- Trailing surface of a drone's starboard foreplane, for pitch control.
- Datum: the hinge axis; x outboard from the foreplane's root end.
- Space from x 0 to x 378, between two fixed end faces that also hold the bearings.
- A 6 mm solid shaft lies on the axis along the full span. The servo turns the shaft, and the shaft must turn this part, 20 degrees each way.
- Section to continue: 13.9 thick at the axis and 40 long behind it at x 0; 11.7 and 32 at x 378. The axis is at mid-thickness and the trailing edge 1.2 thick.
- A fixed web stands 8.5 ahead of the axis. The foreplane's skins, 1 thick, run on past it above and below, to 5 ahead of the axis.
- Air load at 35 m/s: 750 Pa at most over the surface, so 10 N and 0.18 N m.
- Rain and sun. 40 a year.

Only 0.18 N m has to be carried, so weight matters more than strength. The part is a hollow PA12 print with a 1 mm wall, solid for 4 mm at each end and with a 3 mm rib in the middle.

Those three ribs are glued to the shaft through a 6.2 bore. Together they give 11 mm of joint, about 207 mm². The air load's 60 N at the shaft's surface is then 0.3 MPa in the glue. There is no lever or pin on the part, as the shaft drives it directly.

The nose is a half round about the axis. It clears the web by 1.5 and the skins' edges by 1.1 at the root, and keeps these gaps through the full travel. Each end stands 0.6 off its neighbour. A second hole, 4 mm, runs through the ribs so that loose powder can be shaken out. Left open, it would let rain into the hollow through both end faces, so each end is filled with thickened epoxy once the powder is out, before the part is painted. The filling is sanded flush, to keep the 0.6 gap.

The model, in build123d:

```python
"""Starboard elevator. Here x runs to port from the drone's middle: the foreplane's root end lies at x -150, outboard is -x, and the hinge axis lies at z 1.2."""

import math
from bisect import bisect
from collections import namedtuple
from functools import cache
from build123d import *

PORT, STARBOARD = SIDES = (1, -1)
BOND = 0.1  # glue line between cut faces
EDGE = 0.6  # half the thickness of a trailing edge
CANARD_ROOT, CANARD_TIP = 150, 528
CANARD = ((CANARD_ROOT, -104, 40, 23, 3), (CANARD_TIP, -83, 32, 19, 3))  # y from the elevator's hinge line
ELEVATOR_Z = 1.2
END_GAP = 0.6
HINGE_D = 6
FLAP_WALL = 1
CUT = Mode.SUBTRACT
Bore = namedtuple("Bore", "at along d depth thread sink reamed", defaults=[0, 0, False])  # thread: its tapped length; sink: its countersink across


def steps(first, last, pitch):
    count = max(round(abs(last - first) / pitch), 1)
    return [first + (last - first) * k / count for k in range(count + 1)]


@cache
def row_at(rows, s):
    """A table's values at station s, on curves that pass through its rows and never overshoot them."""
    rates = [[(v - u) / (b[0] - a[0]) for u, v in zip(a[1:], b[1:])] for a, b in zip(rows, rows[1:])]
    slopes = [rates[0], *([2 * p * q / (p + q) if p * q > 0 else 0 for p, q in zip(a, b)] for a, b in zip(rates, rates[1:])), rates[-1]]
    k = min(max(bisect([r[0] for r in rows], s) - 1, 0), len(rows) - 2)
    h = rows[k + 1][0] - rows[k][0]
    t = (s - rows[k][0]) / h
    return [(1 + 2 * t) * (1 - t) ** 2 * a + t * (1 - t) ** 2 * h * p + t * t * (3 - 2 * t) * b + t * t * (t - 1) * h * q
            for a, b, p, q in zip(rows[k][1:], rows[k + 1][1:], slopes[k], slopes[k + 1])]


def foil_point(rows, s, t, wall=0.0):
    """(y, z) on the aerofoil at station s, wall inside it: t is 1 and -1 at the upper and lower trailing edge, 0 at the nose."""
    if wall:
        here = Vector(foil_point(rows, s, t))
        way = (Vector(foil_point(rows, s, t + 0.001)) - Vector(foil_point(rows, s, t - 0.001))).normalized()
        inward = Vector(way.Y, -way.X)
        flare = (Vector(foil_point(rows, s + 0.5, t)) - Vector(foil_point(rows, s - 0.5, t))).dot(inward)
        return tuple(here + inward * wall * math.hypot(1, flare))[:2]
    front, back, thick, camber, edge = (*row_at(rows, s), EDGE)[:5]
    u = t * t
    half = 5 * thick * (0.2969 * abs(t) - 0.126 * u - 0.3516 * u**2 + 0.2843 * u**3 - 0.1036 * u**4) + edge * u  # NACA thickness form
    return front + (back - front) * u, math.copysign(half, t) + 6.75 * camber * u * (1 - u) ** 2


def foil_end(rows, s, wall, point=foil_point):
    """The t at which the room inside an aerofoil ends."""
    low, end = 0.5, 1.0
    while wall > 0 and end - low > 1e-5:
        t = (low + end) / 2
        upper, lower = (tuple(point(rows, s, side * t, wall))[-1] for side in SIDES)
        low, end = (t, end) if upper - lower > EDGE else (low, t)
    return end


def rod(a, b, d):
    a, b = Vector(a), Vector(b)
    return Solid.make_cylinder(d / 2, (b - a).length, Plane(a, z_dir=b - a))


def drill(holes):
    for hole in holes:
        add(rod(hole.at, Vector(hole.at) + Vector(hole.along) * hole.depth, hole.d), mode=Mode.SUBTRACT)
        if hole.sink:
            add(Solid.make_cone(hole.sink / 2, 0, hole.sink / 2, Plane(hole.at, z_dir=hole.along)), mode=Mode.SUBTRACT)


def flap_section(rows, s, wall):
    """What lies behind the hinge line of an aerofoil, with a round nose."""
    front, back = row_at(rows, s)[:2]
    ts = steps(math.sqrt(-front / (back - front)), foil_end(rows, s, wall), 1)
    upper, lower = ([Vector(s, *foil_point(rows, s, side * t, wall)) for t in (ts[0], sum(ts) / 2, ts[1])] for side in SIDES)
    nose = (upper[0] + lower[0]) / 2 - Vector(0, (upper[0] - lower[0]).length / 2)
    return Wire([Edge.make_three_point_arc(lower[0], nose, upper[0]), Edge.make_spline(upper), Edge.make_line(upper[2], lower[2]), Edge.make_spline(lower[::-1])])


def flap(rows, first, last, hinge_z, ends=(4, 4)):
    """A hollow surface with three ribs on its shaft; ends are the widths of the first and the last."""
    middle = (first + last) / 2
    with BuildPart() as surface:
        add(Solid.make_loft([flap_section(rows, s, 0) for s in (first, last)], ruled=True))
        for cell in ((first + ends[0], middle - 1.5), (middle + 1.5, last - ends[1])):
            add(Solid.make_loft([flap_section(rows, s, FLAP_WALL) for s in cell], ruled=True), mode=CUT)
        drill([Bore((first, y, hinge_z), (1, 0, 0), d, last - first) for y, d in ((0, HINGE_D + 2 * BOND), (8, 4))])  # epoxy shuts both ends of the 4 mm hole before painting
    return surface.part


@cache
def make_port_elevator():
    return flap(CANARD, CANARD_ROOT + END_GAP, CANARD_TIP - END_GAP, ELEVATOR_Z)


port_piece = make_port_elevator()

with BuildPart() as piece:
    add(port_piece)
    mirror(about=Plane.YZ, mode=Mode.REPLACE)

result = piece.part
```
